- Closes a battery box on a toy robot car. It opens by hand, without tools, and stays shut when the car is knocked.
- Datum: middle of the box's underside, x along the cells. The box is 93 x 43 with R1.5 corners, and its rim is at z 13.
- At -x the box's end wall rises to full height, with its inner face at x -44.5. A window in it, 9.4 wide, runs from z 17.9 to 19.9 and has a step above for a catch.
- At +x a hook on the box, 5 wide, points outward at z 16.5 to 17.9.
- A lip on each long side of the box, 0.6 thick and 1 high, has its outer face at y ±20.4.
- Two cells, 18.5 across, lie at y ±10.2 with their tops at z 21.
- Height limit: z 30.
- 40,000 a year.

With a hook at one end and a window at the other, the lid can be one ABS moulding with no loose catch. It is parted at its rim, and one slide forms the window for the hook. The top ends at x -44.4, but over the tongue I cut its edge back to x -44.3, 9 wide. Left at -44.4, it would overhang the outer face of the tongue's root by up to 0.1, and neither half of the mould could free that.

A tongue 9 wide enters the end wall, and its 0.55 barb catches on the step. The window lets the tongue dip by 0.9. Pressing the lid down there frees the barb, and the lid slides 2 mm toward the hook end and lifts off.

During that slide the tongue's root moves between the cells. At z 18.8 they are only 8.4 apart, so a root of the full 9 would hit them. I make it 5 wide. Chamfers of 0.8 lead the tip in.

The top is 1.2 thick and clears the cells by 0.3. The sides are 1.3, close to the top's thickness, so that it doesn't sink along them. A rebate takes the box's lip with 0.15 of play and lines up the seam.

The model, in build123d:

```python
"""Battery lid."""

from build123d import *

DRAFT = 0.6
BOX_L, BOX_W, BOX_H = 93, 43, 22.5
BOX_WALL = 1.5
SIDE_WALL = 1.7
BOX_SEAM = 13
BOX_R = 1.5
LID_T = 1.2
LID_WALL = 1.3  # its sides, above the rebate
LID_FILLET = LID_T / 2
BOX_PLAY = 0.2  # round the box's hook
BOX_END = 2 - BOX_L / 2  # inner face of the tall end wall
LIP_T, LIP_H, LIP_PLAY = 0.6, 1, 0.15  # guides the lid along the seam
LATCH_W = 9
LATCH_Z = 18.8
LATCH_H = 1.1
HEEL_W, LEAD_IN = 5, 0.8  # the tongue's root passes between the cells
HOOK_W, HOOK_H, HOOK_Z = 5, 1.4, 16.5


def box_plan(z, inset=0):
    with BuildSketch(Plane.XY.offset(z)) as plan:
        RectangleRounded(BOX_L - 2 * inset, BOX_W - 2 * inset, max(BOX_R - inset, 0.4))
    return plan.sketch


def box_roof():
    """The outer shape above the seam, shared by the lid and the tall end wall."""
    with BuildPart() as roof:
        extrude(box_plan(BOX_SEAM), amount=BOX_H - BOX_SEAM, taper=DRAFT)
        fillet(roof.edges().group_by(Axis.Z)[-1], BOX_R - 0.2)
    return roof.part


def box_room(start, end, wall, depth, radius):
    """A drafted room between two x, from the seam up or down, rounded in every corner."""
    with BuildPart() as room:
        with BuildSketch(Plane.XY.offset(BOX_SEAM)), Locations(((start + end) / 2, 0)):
            Rectangle(end - start, BOX_W - 2 * wall)
        extrude(amount=depth, taper=DRAFT)
        fillet([edge for edge in room.edges() if abs(edge.center().Z - BOX_SEAM) > 0.1], radius)
    return room.part


inner_y, inner_x, ceiling = BOX_W / 2 - SIDE_WALL, BOX_L / 2 - BOX_WALL + 0.35, BOX_H - LID_T
start, back = BOX_END + 0.1, LATCH_Z + LATCH_H - 0.05
tip, neck = BOX_END - 1.95, BOX_END - 0.3
with BuildPart(mode=Mode.PRIVATE) as tongue:  # the latch, with its barb
    with BuildSketch(Plane.XZ):
        Polygon((start + 1.3, ceiling + 0.1), (start + 0.1, ceiling + 0.1), (start + 0.05, back), (BOX_END - 1.1, back), (BOX_END - 1.15, back + 0.55),
                (BOX_END - 1.3, back + 0.55), (tip, back - 0.05), (tip, LATCH_Z), (start + 1.2, LATCH_Z), align=None)
    extrude(amount=LATCH_W / 2, both=True)
    with BuildSketch():
        half = [(tip, LATCH_W / 2 - LEAD_IN), (tip + LEAD_IN, LATCH_W / 2), (neck - 0.3, LATCH_W / 2), (neck, HEEL_W / 2), (start + 2, HEEL_W / 2)]
        Polygon(*[(x, -y) for x, y in half], *half[::-1], align=None)
    extrude(amount=BOX_H, mode=Mode.INTERSECT)
with BuildPart() as lid:
    add(box_roof())
    split(bisect_by=Plane.YZ.offset(start), keep=Keep.TOP)
    add(box_room(-BOX_L / 2, inner_x, LID_WALL, ceiling - BOX_SEAM, LID_FILLET), mode=Mode.SUBTRACT)
    with BuildSketch(Plane.XY.offset(BOX_SEAM)), Locations((inner_x - BOX_L / 2 - 1.1, 0)):  # rebate for the box's lip
        Rectangle(BOX_L + 2, 2 * (inner_y + LIP_T + LIP_PLAY))
    extrude(amount=LIP_H + LIP_PLAY, taper=DRAFT, mode=Mode.SUBTRACT)
    with BuildSketch(Plane.XY.offset(BOX_SEAM)), Locations((start, 0)):  # cuts the top's edge back by 0.1, so that it doesn't overhang the tongue's root
        Rectangle(0.2, LATCH_W)
    extrude(amount=BOX_H, mode=Mode.SUBTRACT)
    add(tongue.part)
    with BuildSketch(Plane.YZ.offset(inner_x - 0.3)), Locations((0, HOOK_Z + HOOK_H / 2)):  # takes the box's hook
        Rectangle(HOOK_W + 2 * BOX_PLAY, HOOK_H + 2 * BOX_PLAY)
    extrude(amount=3, taper=-2, mode=Mode.SUBTRACT)

result = lid.part
```
